- Carries the servo of one slide of a bench mill, in line with its ball screw.
- Datum: the screw's axis and the end face of the slide's bed.
- Bed end: a steel face from 20 to 30 below the axis, with two M4 threads 24 apart, 25 below the axis.
- Servo: 57 square, four holes for M4 on a 47.14 square, flange 5 thick, pilot 38.1, shaft 20.6 long; 1.1 kg, 107 long, 2 N m peak.
- The screw's end lies 12.5 inside the bed's end face. The coupling, 25 across, allows a gap of up to 2 between the shafts.
- The bed travels, so the mass counts. Chips and mist.
- 200 a year.

The shafts set the thickness. A 20.6 mm motor shaft and a screw that ends 12.5 mm inside the bed need at least 8.1 mm between them. I take 9 mm, which leaves a 0.9 mm gap in the coupling.

The loads are small. The motor's weight acts about 62 mm from the bed: 0.7 N m. Over the 5 mm from the screws to the plate's lower edge, that pulls 135 N on both together. Aluminium 6061-T6 is enough and keeps the moving mass down. It is milled and anodised.

The plate is 57 mm wide like the servo, and reaches 30 mm below the axis to cover the bed's end. The 38.1 mm pilot bore goes right through and lets the coupling pass. The motor's M4 threads are also through, with 7 mm engaged.

The two foot screws sink 4.5 mm, because the servo covers them. They must be tightened first, with the pilot centred on the screw by a mandrel.

The part in build123d (millimetres):

```python
"""Z motor plate. The origin lies on the screw's axis, in the face that takes the servo; z points to the bed, whose end face is at z = 9, and y points down."""

from math import radians, tan
from typing import NamedTuple
from build123d import *

LEAD_IN = 0.5
SERVO_W = 57
SERVO_HOLES = 47.14
SERVO_PILOT = 38.1
SERVO_FLANGE = 5
Z_PLATE_T = 9
PLATE_FOOT = 30
UP = Rot(0, 0, 0)
DOWN = Rot(180, 0, 0)


def grid(xs, ys, zs, way=UP):
    """Places at all combinations of the coordinates, each facing the same way."""
    each = lambda v: v if isinstance(v, (tuple, list)) else (v,)
    return [Pos(x, y, z) * way for x in each(xs) for y in each(ys) for z in each(zs)]


def about(middle, span):
    return middle - span / 2, middle + span / 2


def placed(frames, places):
    return [f * p for f in frames for p in places]


PITCH = {3: 0.5, 4: 0.7, 5: 0.8, 6: 1, 8: 1.25, 12: 1.5, 16: 1.5}
CLEARANCE = {3: 3.4, 4: 4.5, 5: 5.5, 6: 6.6, 8: 9}
COUNTERBORE = {3: 6.2, 4: 7.5, 5: 9.5, 6: 11, 8: 14}


class Screws(NamedTuple):
    """A pattern of screws. Each seat lies under a head; grip is what the shank passes, sink the counterbore's depth."""
    m: int
    length: float
    grip: float
    seats: list
    sink: float = 0
    standard: str = "ISO4762"

    def at(self, *frames):
        return self._replace(seats=placed(frames, self.seats))


def motor_plate_screws(thickness):
    return Screws(4, 12, 4.5, grid(about(0, 24), 25, thickness - 4.5, DOWN), thickness - 4.5)


Z_PLATE_SCREWS = motor_plate_screws(Z_PLATE_T)
MOTOR_SCREWS = Screws(4, 12, SERVO_FLANGE, grid(about(0, SERVO_HOLES), about(0, SERVO_HOLES), -SERVO_FLANGE, DOWN))


def turned(*outline):
    """A solid of revolution about z from its half outline (radius, z)."""
    return Solid.revolve(Face(Wire.make_polygon([(r, 0, z) for r, z in outline])), 360, Axis.Z)


def stepped(*steps, top=0, lead_in=0, point=False):
    """A hole from z = top downward, each step a diameter and the depth at which it ends; point: it ends in a 140 degree drill."""
    outline, z = [(0, top)], top
    for d, depth in steps:
        outline += [(d / 2 + lead_in, z), (d / 2, z - lead_in)] if lead_in and z == top else [(d / 2, z)]
        z = -depth
        outline.append((d / 2, z))
    return turned(*outline, (0, z - point * d / 2 * tan(radians(20))))


def tapped(m, depth, pitch=None, through=0):
    """A tapped hole; its drill goes two pitches further, or through."""
    pitch = pitch or PITCH[m]
    return stepped((m, depth), (m - pitch, through or depth + 2 * pitch), point=not through)


def cut(tool, places, piece=Location()):
    """Takes the tool out at each place; piece is where the piece at hand lies in the places' frame."""
    add([tool.moved(piece.inverse() * p) for p in places], mode=Mode.SUBTRACT)


def clear(screws, piece=Location()):
    """Clearance holes for a pattern of screws, with their counterbores."""
    shank = (CLEARANCE[screws.m], screws.grip)
    cut(stepped((COUNTERBORE[screws.m], 0), shank, top=screws.sink) if screws.sink else stepped(shank), screws.seats, piece)


def tap(screws, piece=Location(), through=0):
    """Tapped holes for a pattern of screws."""
    depth = round(screws.length - screws.grip + 1.5 * PITCH[screws.m] + 0.3, 1)
    cut(stepped((screws.m, through)) if through else tapped(screws.m, depth), [s * Pos(0, 0, -screws.grip) for s in screws.seats], piece)


def slab(xs, ys, zs, radius=0, along=Axis.Z, mode=Mode.ADD):
    """A box between pairs of coordinates, its edges along one axis rounded."""
    (x0, x1), (y0, y1), (z0, z1) = sorted(xs), sorted(ys), sorted(zs)
    box = Solid.make_box(x1 - x0, y1 - y0, z1 - z0, Plane((x0, y0, z0)))
    add(box.fillet(radius, box.edges().filter_by(along)) if radius else box, mode=mode)


thickness = Z_PLATE_T
screws = Z_PLATE_SCREWS

with BuildPart() as plate:
    slab(about(0, SERVO_W), (-SERVO_W / 2, PLATE_FOOT), (0, thickness), 3)
    cut(stepped((SERVO_PILOT, thickness), lead_in=LEAD_IN), [DOWN])
    tap(MOTOR_SCREWS, through=thickness)
    clear(screws)

result = plate.part
```
